While a conveyor is rolled about, its 11 mm thick supply lead hangs in four turns, up to 17 mm apart, over two hooks that stand 706 mm from each other; 60 hooks are needed a year. Each sits on the level top of a 50 mm wide bar at a front leg and points forward, where the next machine leaves it 200 mm from the bar's middle. One person must be able to lift the loops off by hand, yet they have to stay on over bumps, and whoever winds the lead may pull with 50 N; the hooks get the daily hosing at 80 °C.

The loops need a straight length to lie on and an end that holds them, which one piece of 8 mm stainless 304 wire gives with a single bend. Of its 124 mm straight part, 43 mm lie on the bar for the weld. The other 81 mm stand free and take the four turns, which are up to 62 mm wide.

The end then turns up by 66° on a 16 mm radius and runs on for 62 mm, so it rises about 66 mm. That keeps the loops on over bumps, and because it leans forward they still lift off easily.

A 50 N pull at the foot of the upturn acts 95 mm from the bar: 50 x 95 / 50 mm³ = 95 N/mm², less than half the yield of 304. Both ends have a 1 mm chamfer, for the sake of hands and lead.

The model, in CadQuery:

```python
"""Cable hook, drawn upright: the straight part rises along z from the middle of its welded end, which is the origin.
On the machine it lies level and points forward, and +x is up."""

import math

import cadquery as cq

EDGE = 0.5  # half the chamfer of the wire's ends
WIRE_D, WIRE_BEND = 8, 16  # diameter, and bend radius of the centre line
HOOK_L = 124
HOOK_TIP = 62
HOOK_ANGLE = 66
straight = HOOK_L
angle = HOOK_ANGLE
tip = HOOK_TIP

bow_end = (
    WIRE_BEND * (1 - math.cos(math.radians(angle))),
    straight + WIRE_BEND * math.sin(math.radians(angle)),
)
path = (
    cq.Workplane("XZ")
    .moveTo(0, 0)
    .lineTo(0, straight)
    .tangentArcPoint(bow_end, relative=False)
    .polarLine(tip, 90 - angle)
    .wire()
)

result = (
    cq.Workplane("XY")
    .circle(WIRE_D / 2)
    .sweep(path)
    .faces("%PLANE")
    .edges()
    .chamfer(2 * EDGE)
)
```
